A battery pack lies on the outside of a carrier's right chair plate and needs a cover. Datum: axle centre, with Z outward from the plate's face; X rearward, Y up; mm.
- Pack: X -141 to 104, Y 277 to 377, up to Z 53.
- Visible edge: (-185, 291), (-147, 394), (96, 394), (152, 312). The plate's own edge lies 2 mm inside it.
- Standoffs, M4, 55 high: (-171, 298), (-101, 383), (64, 383), (140, 304).
- A bracket behind the front edge has M4 threads 22 and 78 up that edge, at Z 42.
- A 22 mm chair tube lies on the plate. It crosses the front edge 65 up from its foot and the rear edge 79 down from its top.
- Cross rods end at (-165, 270) and (138, 280), at Z 54.5. Their screws have 10 mm collars, 3 long, and carry the chair; the cover must bear none of that load.
- A handle sweeps past at Z 64.5.
- Rain. 20 a year.

The cover is a shallow box, open towards the plate and below. I fold it from one piece of 2 mm 5052-H32, laser-cut and powder coated, with flanges along the front, top and rear edges.

Resting on the 55 mm standoffs, its outer face lies at Z 57. That leaves 2 mm over the pack and 7.5 mm to the passing handle. The flanges run just outside the plate's edge and end 0.2 mm short of its face, so they close the gap without bearing on it.

At the two upper corners, flanges no longer than their folds would leave a slot down the full depth of the box, 4.6 mm wide outside at the front corner and 3.7 mm at the rear one, and let rain in on the pack. So each flange end runs past its fold, by 1.3 mm at the front corner and 1 mm at the rear one, which brings the inner edges within 0.2 mm of each other. Both corners are then welded shut over the full depth before coating. The weld also fills the gap between the bends, which is up to 2.3 mm wide inside.

Where the chair tube passes, the front and rear flanges are cut back by 25 mm, 3 mm more than the tube needs. Along the edge the rear notch starts 2.2 mm above the tube. If it started 2 mm lower, only 0.2 mm would be left, which the coating and the tube's bend can use up.

At the rods the holes are 12 mm, round 10 mm collars. The collars are 3 mm long and the sheet is 2 mm, so the screws tighten on the rods and the cover floats.

Four screws hold the face and two the front flange. The lower edge has no flange, but two narrow slots.

The part in CadQuery (millimetres):

```python
"""Right cover.

X and Y run from the axle's centre. Z starts at the cover's outer face and runs towards the plate.
SIDE_Z, COVER_Z and FRONT_SCREW_Z are distances from the carrier's middle; the plate's outer face is at 219.
"""

import math
import cadquery as cq

SEAM = 0.2  # between the flanges and the plate's face
SHEET_T, BEND_R = 2, 2  # all sheet is bent at a radius of one thickness
FRONT_ROD = (-165, 270)
REAR_ROD = (138, 280)
ROD_COLLAR_HOLE = 12
SIDE_Z, SIDE_T = 215, 4
COVER_Z = 276
COVER_CREST = [(-185, 291), (-147, 394), (96, 394), (152, 312)]  # the edges with a flange
COVER_SKIRT = [(150, 272), (144, 267), (119, 267), (119, 296), (111, 296), (111, 267), (-140, 267), (-140, 286), (-147, 286), (-147, 257), (-181, 257)]
COVER_SCREWS = [(-171, 298), (-101, 383), (64, 383), (140, 304)]
TUBE_NOTCH, FRONT_NOTCH, REAR_NOTCH = 25, (50, 77), 64
CORNER_REACH = (1.3, 1)  # of the flange ends past their folds, at the front and rear corners, which are welded shut
FRONT_SCREWS, FRONT_SCREW_Z = (22, 78), 261  # up the cover's front
CLEAR = {3: 3.4, 4: 4.5, 5: 5.5, 6: 6.6, 8: 9, 12: 13}
Z = cq.Vector(0, 0, 1)

BEND_OUTER = BEND_R + SHEET_T
COVER_DEEP = COVER_Z - SIDE_Z - SIDE_T - SEAM - BEND_R - SHEET_T


def crossing(p, heading_p, q, heading_q):
    """Where two lines meet."""
    return p + heading_p * ((q - p).cross(heading_q).z / heading_p.cross(heading_q).z)


def cover_fold_lines():
    """Corners of the flat face along the crest."""
    crest = [cq.Vector(*p) for p in COVER_CREST]
    headings = [(b - a).normalized() for a, b in zip(crest, crest[1:])]
    feet = [a + h.cross(Z) * BEND_OUTER for a, h in zip(crest, headings)]
    return [
        feet[0],
        *[crossing(feet[k], headings[k], feet[k + 1], headings[k + 1]) for k in (0, 1)],
        crest[-1] + headings[-1].cross(Z) * BEND_OUTER,
    ]


def folded(start, end, outline, holes=()):
    """A flange with its bend, along the fold from start to end, with the base on its right."""
    along = (end - start).normalized()
    out = Z.cross(along)
    axis = start + Z * BEND_OUTER
    c = math.sqrt(0.5)
    bend = (
        cq.Workplane(cq.Plane(origin=axis, xDir=out, normal=along))
        .moveTo(0, -BEND_OUTER)
        .threePointArc((BEND_OUTER * c, -BEND_OUTER * c), (BEND_OUTER, 0))
        .lineTo(BEND_R, 0)
        .threePointArc((BEND_R * c, -BEND_R * c), (0, -BEND_R))
        .close()
        .extrude((end - start).Length)
    )
    sheet = cq.Workplane(cq.Plane(origin=axis + out * BEND_OUTER, xDir=along, normal=along.cross(Z))).polyline(outline).close()
    if holes:
        sheet = sheet.pushPoints(holes).circle(CLEAR[4] / 2)
    return bend.union(sheet.extrude(SHEET_T))


def cover_flanges():
    """Front, top and rear; the seat's tube passes through notches."""
    corners, flanges, deep, cut = cover_fold_lines(), [], COVER_DEEP, COVER_DEEP - TUBE_NOTCH
    for k, (a, b) in enumerate(zip(corners, corners[1:])):
        first, last = -(0, *CORNER_REACH)[k], (b - a).Length + (*CORNER_REACH, 0)[k]
        free_edge = [
            [(last, deep), (FRONT_NOTCH[1], deep), (FRONT_NOTCH[1], cut), (FRONT_NOTCH[0], cut), (FRONT_NOTCH[0], deep)],
            [(last, deep)],
            [(last, cut), (REAR_NOTCH, cut), (REAR_NOTCH, deep)],
        ][k]
        holes = [(s, COVER_Z - BEND_R - SHEET_T - FRONT_SCREW_Z) for s in FRONT_SCREWS] if k == 0 else []
        flanges.append(folded(a, b, [(first, 0), (last, 0), *free_edge, (first, deep)], holes))
    return flanges


def cover_base():
    outline = [(p.x, p.y) for p in cover_fold_lines()] + COVER_SKIRT
    return (
        cq.Workplane("XY")
        .polyline(outline)
        .close()
        .extrude(SHEET_T)
        # the skirt's corners, with the two at the top of the rear slot
        .edges("|Z")
        .filter(lambda e: e.Center().y < 288 or 110 < e.Center().x < 120)
        .fillet(2)
        .pushPoints(COVER_SCREWS)
        .circle(CLEAR[4] / 2)
        .cutBlind(SHEET_T)
        .pushPoints([FRONT_ROD, REAR_ROD])
        .circle(ROD_COLLAR_HOLE / 2)
        .cutBlind(SHEET_T)
    )


cover = cover_base()
for flange in cover_flanges():
    cover = cover.union(flange)

result = cover
```
